The core that carries a servo motor's magnets is an 80 mm long stack of these sheets, 160,000 a year, turning with the shaft and passing on 26 N m at peak. About the shaft's axis, the seat is 28 mm in diameter with a keyseat 5 mm wide whose floor lies 12.5 mm from the axis; the magnets form ten poles, each an arc of 30 degrees with an inner radius of 23.04 mm that includes room for glue, and they must be held at even spacing while the glue cures. The flux in the core is nearly steady, as it turns with the magnets.

With nearly steady flux there is little eddy loss to save, so ordinary 0.5 mm electrical steel does, and it needs fewer strokes than thinner sheet. A progressive die stamps it from strip with bonding varnish.

The rim is 46 mm across, which leaves 0.04 mm for glue under the magnets. Ten ribs, 2 mm wide and 0.8 mm high, stand in the gaps between poles with 0.2 mm to spare on each side, so the magnets space themselves without a fixture.

The bore is 28.08 mm, a 0.04 mm film of retaining compound all round. Over the 80 mm stack, 26 N m puts only 0.26 MPa on that film. A tab 4.9 mm wide reaches into the keyseat and stops 0.35 mm above its floor; it lines the sheets up and backs up the bond. Five 4 mm holes lie on a 37 mm circle.

The model, in build123d:

```python
"""Rotor lamination."""

from build123d import *

POLES = 10
CORE_SHEET = 0.5
CORE_D, CORE_BORE = 46, 28.08
RIB_W, RIB_H = 2, 0.8
VENT_R, VENT_D = 18.5, 4
TAB_W, TAB_TIP = 4.9, 12.85


def rotor_bore():
    """The rotor lamination's hole, with the tab that keys it to the shaft."""
    with BuildSketch() as bore:
        Circle(CORE_BORE / 2)
        with Locations((0, TAB_TIP)):
            RectangleRounded(TAB_W, TAB_W, 0.3, align=(Align.CENTER, Align.MIN), mode=Mode.SUBTRACT)
    return bore.sketch


def rotor_rim():
    """The rotor lamination's outline, with ribs that space the magnets."""
    with BuildSketch() as rim:
        Circle(CORE_D / 2)
        with PolarLocations(CORE_D / 2, POLES, 180 / POLES):
            RectangleRounded(2 * RIB_H, RIB_W, 0.3)
    return rim.sketch


# Bonded to the shaft and keyed by a tab, with ribs that space the magnets
rim, bore = rotor_rim(), rotor_bore()
with BuildPart() as lamination:
    with BuildSketch():
        add(rim)
        add(bore, mode=Mode.SUBTRACT)
        with PolarLocations(VENT_R, POLES // 2, 270):
            Circle(VENT_D / 2, mode=Mode.SUBTRACT)
    extrude(amount=CORE_SHEET)

result = lamination.part
```
